- One of two parallel cheeks of a rocking bogie at the front of a rubber track. Robots need 400 a year.
- Datum: the pivot's centre, x forward, z up, in mm.
- Pivot tube, 34 outside, at (0, 0).
- Wheel axles, 27 in diameter, at (−76, −135.5) and (22, −63).
- Strut pins, 12 in diameter, at (−70, −62) and (−25, −46). At the end of their stroke the struts push with 2.5 and 1.7 kN, shared by both cheeks.
- Sideways from the bogie's middle: the strut's springs reach 21, the frame's plates begin at 29.
- The belt passes 62.5 from the rear axle's centre and 45 from the front one's. Its guide lugs stand 22 high and run in line with the cheeks.
- Steering also pushes the wheels sideways. Mud and grit.

Between spring and frame plate there are 8 mm for the cheek and its clearances. I take 5 mm S355, set 23 to 28 from the middle: 2 mm clear of the spring and 1 of the plate.

The outline wraps the holes like a belt, with a radius of 24 round the pivot, 16 round the rear strut pin and 20 round each axle. At the front axle the guide lugs come within 45 − 22 = 23 of the centre, so 20 leaves 3 mm.

Laser cutting gives outline and holes in one pass. Tube and axle holes are 0.2 over size, for welding. The two pin holes are drawn at their finished 12 mm, but the laser cuts them at 11: they are opened out and reamed in line to 12 once the arm is welded, since heat would pull them apart. The larger strut load presses 1,265 / (12 × 5) = 21 MPa on its hole.

The plate stays solid, without lightening slots, because it is thin for the side load. That load still has to be tested.

The model, in CadQuery:

```python
"""Bogie cheek, drawn flat from the pivot's centre: x is forward, y is the brief's z (up), and the thickness runs along z."""

from math import acos, atan2, cos, degrees, dist, radians, sin
import cadquery as cq

CENTRE = [(0, 0)]
BELT_T = 14
TREAD_H = 12
ROAD_WHEEL_D = 125
ROAD_Z = TREAD_H + BELT_T + ROAD_WHEEL_D / 2
AXLE_D = 27
PIVOT_Z = 224
ARM_DROP = ROAD_Z - PIVOT_Z
BOGIE = ([(-76, ARM_DROP), (22, -63)], [(-70, -62), (-25, -46)])
BOGIE_T = 5  # the bogie's cheeks are short and solid, and a spring lies between them
ARM_BOSS_D = 34
STRUT_PIN_D = 12


def polar(radius, angle, about=(0, 0)):
    return (about[0] + radius * cos(radians(angle)), about[1] + radius * sin(radians(angle)))


def wrap_angles(circles):
    """Where a band that runs anticlockwise round circles (x, y, radius) meets and leaves each."""
    leaves = [degrees(atan2(b[1] - a[1], b[0] - a[0]) - acos((a[2] - b[2]) / dist(a[:2], b[:2]))) for a, b in zip(circles, circles[1:] + circles[:1])]
    return [(meets, meets + (leave - meets) % 360) for meets, leave in zip(leaves[-1:] + leaves, leaves)]


def band(circles):
    """Outline of what such a band encloses."""
    arcs = [[polar(c[2], angle, c) for angle in (a, (a + b) / 2, b)] for c, (a, b) in zip(circles, wrap_angles(circles))]
    outline = cq.Workplane("XY").moveTo(*arcs[0][0]).threePointArc(*arcs[0][1:])
    for start, middle, end in arcs[1:]:
        outline = outline.lineTo(*start).threePointArc(middle, end)
    return outline.close()


def arm_cheek(axles, pins, thickness, lobe=16):
    return (
        band([(0, 0, 24), (*pins[0], lobe), *[(*axle, 20) for axle in axles]])
        .extrude(thickness)
        .faces(">Z")
        .workplane(origin=(0, 0, 0))
        .pushPoints(CENTRE)
        .hole(ARM_BOSS_D + 0.2)
        .pushPoints(axles)
        .hole(AXLE_D + 0.2)
        .pushPoints(pins)
        .hole(STRUT_PIN_D)
    )


result = arm_cheek(*BOGIE, BOGIE_T)
```
